- Turns the roller that pushes an inspection camera's cable.
- Driven by a stainless pinion: module 1, 20 teeth, 20 degrees, 8 mm wide, 42 mm from this gear's axis.
- Sits on a 10 mm shaft with a 3 mm key that stands 1.2 mm out of it. Datum: the end of the pulley beside it. The key reaches 7 mm from there, with a rounded end.
- A ball bearing's inner ring, 13.8 mm across, lies 10 mm from the datum. The bearing's outer ring stands still.
- Room: 69 mm across.
- Torque 2 N·m rated, 4 N·m in a jam, at 30 rpm.
- It runs open to damp and dust, and its weight hangs on a wall crawler.
- 12 a year.

A 42 mm centre distance with a 20-tooth pinion fixes 64 teeth and a 66 mm outside diameter, which leaves 1.5 mm all round in the housing.

A solid gear this size would weigh about 200 g in steel. The load is light: 4 N·m at 32 mm radius is 125 N, or about 37 MPa at the tooth root over an 8 mm face. So it is 7075-T6 aluminium, about 70 g, which does not rust in the open. It is turned, broached for the key, then hobbed. Tooth wear in dust is the price and needs watching.

A short cone on one side narrows to 13.8 mm and brings the length to 9.85 mm. It meets only the bearing's inner ring and leaves 0.15 mm of end play.

In a jam the key carries 4 / 0.005 = 800 N on about 5.5 × 1.2 mm, some 120 MPa, well within this alloy.

The model, in CadQuery:

```python
"""Feed gear."""

from math import acos, cos, pi, radians, sin, tan
import cadquery as cq

LEAD = 0.4  # lead-in of seats and shaft ends
PLAY = 0.15  # end play of shafts
SHAFT = 10
BOSS_D = 13.8
GEAR_W = 8
BACKLASH = 0.1
HOUSING_X = (-160, -113)
FEED_TEETH = 64
FEED_GEAR_X = -123


def key_top(shaft, key):
    return shaft / 2 + 0.4 * key + 0.2


def keyway(shaft, key, end):
    return cq.Workplane("XY").box(key_top(shaft, key), key, end, centered=(False, True, False))


def gear_face(teeth, module=1.0, backlash=BACKLASH):
    """Involute teeth of 20 degrees, with a tooth on +X."""
    pressure, pitch = radians(20), module * teeth / 2
    base, root, tip = pitch * cos(pressure), pitch - 1.25 * module, pitch + module
    involute = lambda a: tan(a) - a
    half = lambda r: (pi / 2 - backlash / (2 * pitch) * teeth) / teeth + involute(pressure) - involute(acos(min(base / r, 1)))
    low = max(base, root)
    middle = (low + tip) / 2

    def on(r, s, k):
        angle = 2 * pi * k / teeth + s * half(r)
        return r * cos(angle), r * sin(angle)

    face = cq.Workplane("XY").moveTo(*on(root, -1, 0))
    for k in range(teeth):
        if k:
            face = face.lineTo(*on(root, -1, k))
        if low > root:
            face = face.lineTo(*on(low, -1, k))
        face = (
            face.threePointArc(on(middle, -1, k), on(tip, -1, k))
            .lineTo(*on(tip, 1, k))
            .threePointArc(on(middle, 1, k), on(low, 1, k))
        )
        if low > root:
            face = face.lineTo(*on(root, 1, k))
    return face.close()


def gear_boss(level, length, d=BOSS_D):
    """Bears on the bearing's inner ring."""
    return (
        cq.Workplane("XZ")
        .polyline([(0, level), (d / 2 + length, level), (d / 2, level + length), (0, level + length)])
        .close()
        .revolve(360, (0, 0), (0, 1))
    )


length = HOUSING_X[1] - FEED_GEAR_X - PLAY
result = (
    gear_face(FEED_TEETH)
    .extrude(GEAR_W)
    .union(gear_boss(GEAR_W, length - GEAR_W))
    .cut(cq.Workplane("XY").circle(SHAFT / 2).extrude(length))
    .faces("<Z")
    .edges(cq.selectors.NearestToPointSelector((0, 0, 0)))
    .chamfer(LEAD)
    .cut(keyway(SHAFT, 3, length))
)
```
